Design the housing that holds a laser diode in line with its lens. Datum: its front face, where a cap of 8.9 mm abuts; distances are to the rear.

- Lens carrier: male thread M7 × 0.5, working between 0 and 3.4 mm.
- Spring behind the lens: 4.7 mm in diameter, seated at 5.4 mm.
- Diode: flange 5.6 × 1.2 mm, its front at 6.4 mm. Forward of it, a 3.55 mm can, 2.3 mm long, with a welded brim up to 4.4 × 0.5 mm. It must seat on the flange.
- Driver board: 7 mm wide, from 7.7 to 14 mm, its two front corners cut off by 1.4 mm at 45°. A trimmer on it, at 11.8 mm, is set from the side.
- Bracket: 9.0 mm bore, widening to 9.6 mm at 9.9 mm. The housing rolls in it and rests on that step.
- A set screw presses at about 6.1 mm with 250 N, leaning 15° from square to the axis; it must not shift or roll the housing.
- 3,000 a year.

Lens and diode must share an axis, so the body is turned from C360 brass, which cuts cleanly and also carries the diode's heat away.

Outside it is 8.9 mm, 0.1 mm under the bracket's bore. A 9.4 mm collar from 9.9 mm rests on the step with a 0.2 mm land. A waist 0.4 mm deep begins at 5.4 mm with a 15° slope, which lies square to the leaning screw. Being turned, the slope is there at any roll angle. The wall below the screw is nearly 2 mm thick.

From the front, the M7 × 0.5 thread runs 4.6 mm deep, and its core goes on to the spring's shoulder at 5.4 mm.

From the rear, a 5.65 mm seat centres the flange. A relief of 4.6 × 0.6 mm in its shoulder clears the welded brim, and a 3.7 mm hole passes the can. Seat and relief are bored in one pass. Behind them a 7.5 mm bore takes the board, with a cone that leads the diode in. A 2.5 mm hole through the collar reaches the trimmer.

The model, in CadQuery:

```python
"""Module body, its front face at z = 0 and its rear toward +Z.

MODULE_L and the places ending in _AT are measured from the cap's front, CAP_L ahead of that face.
"""

from math import radians, tan
import cadquery as cq

DRAFT = 1
TILT = 15
MODULE_D = 8.9
MODULE_EDGE = 0.3
CAP_L = 5.6
MODULE_L, SHOULDER_AT, CAN_HOLE, REAR_BORE_AT, REAR_BORE = 20, 11, 3.7, 14.7, 7.5  # a solid web under the set screw
WAIST_AT, WAIST_L, WAIST_DEPTH = 11, 3.4, 0.4  # its front slope is square to the leaning set screw, which so bears on its own axis
COLLAR_AT = 15.5
COLLAR_L = 3.5
COLLAR_D = 9.4
FOCUS_D, FOCUS_PITCH, FOCUS_DEPTH = 7, 0.5, 4.6  # M7 x 0.5; the focus has 0.5 of travel each way
DIODE_AT = 12
DIODE_SEAT_D = 5.65
RELIEF_D, RELIEF_AT = 4.6, 11.4  # clears the welded brim of the diode's can, so that the diode seats on its flange
BOARD_AT = 13.3
TRIMMER_Y = 4.1
TRIM_HOLE = 2.5


def lean(height, angle=DRAFT):
    """How far a face at that angle moves sideways over that height."""
    return height * tan(radians(angle))


FOCUS_CORE = FOCUS_D - FOCUS_PITCH
TRIMMER_AT = BOARD_AT + TRIMMER_Y
WAIST_D, END_D = MODULE_D - 2 * WAIST_DEPTH, MODULE_D - 2 * MODULE_EDGE
BODY_STEPS = [(MODULE_D, WAIST_AT), (WAIST_D, WAIST_AT + lean(WAIST_DEPTH, 90 - TILT)), (WAIST_D, WAIST_AT + WAIST_L - WAIST_DEPTH),
              (MODULE_D, WAIST_AT + WAIST_L), (MODULE_D, COLLAR_AT), (COLLAR_D, COLLAR_AT)]
REAR_STEPS = [(REAR_BORE, MODULE_L), (REAR_BORE, REAR_BORE_AT), (DIODE_SEAT_D, REAR_BORE_AT - (REAR_BORE - DIODE_SEAT_D) / 2),
              (DIODE_SEAT_D, DIODE_AT), (RELIEF_D, DIODE_AT), (RELIEF_D, RELIEF_AT)]

outline = [(CAN_HOLE, CAP_L), (END_D, CAP_L), (MODULE_D, CAP_L + MODULE_EDGE), *BODY_STEPS,
           (COLLAR_D, COLLAR_AT + COLLAR_L), (END_D, MODULE_L), *REAR_STEPS, (CAN_HOLE, RELIEF_AT)]
body = (
    cq.Workplane("XZ")
    .polyline([(d / 2, place - CAP_L) for d, place in outline])
    .close()
    .revolve(360, (0, 0, 0), (0, 1, 0))
    .copyWorkplane(cq.Workplane("XY"))
    .circle(FOCUS_CORE / 2)
    .cutBlind(SHOULDER_AT - CAP_L)
    .copyWorkplane(cq.Workplane("XY"))
    .circle(FOCUS_D / 2)
    .cutBlind(FOCUS_DEPTH)
    .copyWorkplane(cq.Workplane("XZ", origin=(0, COLLAR_D / 2, TRIMMER_AT - CAP_L)))
    .circle(TRIM_HOLE / 2)
    .cutBlind(TRIM_HOLE)
)

result = body
```
